The cage of a safety lamp is locked by a small radial bolt, which the lamp room draws outward with an electromagnet. Distances are from the lamp's axis.

The bolt must enter notches in a brass band of 33.5 mm radius by at least 1 mm, and clear the band when drawn. It passes a 3.2 mm hole in the steel ring and rests on a brass washer whose outer face is at 36.8. Behind that is a 6.2 mm bore, closed at 43.2. The ring supports the bolt all round only from 35.2 outward. A spring, 4.2 mm across and 5.4 mm long when fitted, pushes inward with 0.8 N from the closed end, and needs a seat.

A man twisting the lamp with 10 N m puts about 305 N sideways on the tip, at 32.8. The air is damp. Quantity: 8,000 yearly.

The bolt must be magnetic, and strong at a very small nose. I turn it from 42CrMo4 bar, harden and temper it to 35 HRC and zinc-plate it against damp.

The nose is 3 mm across and 4.8 mm long, so its tip rests at 32.0 and bites 1.5 mm into the band. The sideways 305 N acts 2.45 mm from the ring's support: 305 × 2.45 / 2.65 mm³ = 282 MPa, well below this steel's yield.

The head is 6 mm across, 0.1 mm clear all round in its bore, and 4.5 mm long. That leaves 1.9 mm of travel. Drawn back, the tip is at 33.9, 0.4 mm clear of the band. The shoulder between head and nose stops on the washer.

A 4.5 mm hole, 3.5 mm deep in the back, takes the spring, which saves length and still leaves a rim of steel towards the magnet. The tip has a 0.3 mm chamfer.

The model, in CadQuery:

```python
"""Lock bolt. Z points outward from the lamp; Z = 0 is the shoulder, which rests 36.8 from the lamp's axis."""

import cadquery as cq

NOSE_R = 1.5
NOSE_L = 4.8
BOLT_R = 3
BOLT_L = 4.5
SPRING_BORE = 4.5
SPRING_SEAT = 1
BOLT = [(NOSE_R - 0.3, -NOSE_L), (NOSE_R, 0.3 - NOSE_L), (NOSE_R, 0), (BOLT_R, 0), (BOLT_R, BOLT_L)]

result = (
    cq.Workplane("XZ")
    .polyline([(0, -NOSE_L), *BOLT, (0, BOLT_L)])
    .close()
    .revolve(360, (0, 0, 0), (0, 1, 0))
    .faces(">Z")
    .workplane(origin=(0, 0, BOLT_L))
    .hole(SPRING_BORE, BOLT_L - SPRING_SEAT)
)
```
